Background: caps leave a vibratory feeder bowl over an exit plate that crosses the bowl's wall. A stray one can drop off the plate's end onto the wall's rim. Just inside the rim a wiper blade leaves a slot, open at the top, where the cap's 1.5 mm thick edge could hook in.

Requirements (radii from the bowl's axis, heights from the bench, angles anticlockwise from above):

- Cover slot and blade from 19° to 349.5°.
- The wall, of 304 stainless, lies between radii 195 and 198. Its rim is level here, at 386 mm.
- The slot opens from nothing at 19° to 6.4 mm at 349.5°, where the blade's inner face is at radius 186.6. The blade can be set up to a height of 384.6.
- The exit plate, with a guide laid on it, ends at 19°. The guide's upper face there falls from 393 at radius 175 to 390 at radius 200.
- Caps weigh 1.3 g. The bowl shakes ±0.21 mm at 88 Hz.
- Dry indoor use; 200 pieces a year.

The rim is level over this stretch, so a flat piece will do: 304 sheet, 3 mm thick, laser cut and TIG welded onto the wall. No rolling or bending is needed.

In plan it is a curved strip from radius 175 to 200, between 349.5° and 19°. Inward it reaches 186.6 - 175 = 11.6 mm past the blade at 349.5°, so over this stretch a stray cap finds neither the slot nor the blade's thin upper edge. Outward it stands 2 mm over the wall.

Its upper face lies at 386 + 3 = 389 mm, about 1 to 4 mm below the guide on the exit plate. A cap that slides off there has no deep step to fall down.

The piece is sprayed with a 1 mm lining after welding. That brings its underside to 385 mm, still 0.4 above the blade at its highest setting.

The part in OpenSCAD (millimetres):

```openscad
// Wall cap.

$fn = 720;

WALL_T = 3;
RIM_Z = 376;
RIM_RISE = [[294, RIM_Z], [322, 378.5], [349.5, 381]];
EXIT_END = 19;
CAP_R = [175, 200];
CAP_Z = 386;

function polar(radius, angle) = radius * [cos(angle), sin(angle)];

function arc(radius, start, end) =
    let (steps = ceil($fn * abs(end - start) / 360))
    [for (i = [0 : steps]) polar(radius, start + (end - start) * i / steps)];

module sector(inner, outer, start, end) {
    polygon(concat(arc(inner, start, end), arc(outer, end, start)));
}

// Extrudes a plan between two heights.
module stand(low, high) {
    translate([0, 0, low])
        linear_extrude(height = high - low)
            children();
}

stand(CAP_Z, CAP_Z + WALL_T)
    sector(CAP_R[0], CAP_R[1], RIM_RISE[len(RIM_RISE) - 1][0], 360 + EXIT_END);
```
